Backing plate under a thin wooden control surface. It stops the control horn on top from tearing out of the soft wood. Datum: midway between the horn's pegs, on the underside of the wood, in mm.

- Two pegs, 2.3 in diameter and 12 apart, stand 1.5 and 1.9 out of the wood.
- The underside slopes 4.7° to the plane square to the pegs.
- The pegs are glued; the plate should go on easily by hand with wet glue.
- At servo stall the horn tips with up to 570 N mm, which pulls about 57 N on each peg.
- It lies in the airstream and may brush grass.
- 300 a year.

Spreading the pull is the whole task. A plate of 19 × 10 mm turns 114 N into about 0.6 MPa on the wood, which soft timber bears across its grain. Corners are rounded to 2 mm.

The thickness is 1.5 mm, so one peg ends about flush and the other comes just through. Glue round each peg then works at 57 / (π × 2.3 × 1.5) = 5.3 MPa at stall, not counting the bond in the wood. A pull test should confirm it.

The holes are 2.7 mm. The 0.4 mm of play takes up the slope and leaves room for glue, and a 0.3 mm chamfer on the wood side leads the pegs in. The plate is sintered in PA12, without a tool.

The part in FreeCAD (millimetres):

```python
"""Horn keeper. Origin in the middle of its outer face; the face on the wood, with the brief's datum, is at z = 1.5."""

import FreeCAD as App
import Part
from FreeCAD import Vector

LEAD_IN = 0.3
HORN_W = 19
HORN_L = 10
PEG_PITCH = 12
KEEPER_T = 1.5
KEEPER_HOLE_D = 2.7


def rims(part, d):
    """The round edges of that diameter."""
    return [e for e in part.Edges if isinstance(e.Curve, Part.Circle) and abs(2 * e.Curve.Radius - d) < 1e-3]


# Backing plate, glued to the pegs under the elevon
keeper = Part.makeBox(HORN_W, HORN_L, KEEPER_T, Vector(-HORN_W / 2, -HORN_L / 2, 0))
keeper = keeper.makeFillet(2, [e for e in keeper.Edges if abs(e.Length - KEEPER_T) < 1e-3])
for x in (-PEG_PITCH / 2, PEG_PITCH / 2):
    keeper = keeper.cut(Part.makeCylinder(KEEPER_HOLE_D / 2, KEEPER_T + 2, Vector(x, 0, -1)))
keeper = keeper.makeChamfer(
    LEAD_IN, [e for e in rims(keeper, KEEPER_HOLE_D) if abs(e.CenterOfMass.z - KEEPER_T) < 1e-3]
)

result = keeper
Part.show(result)
```
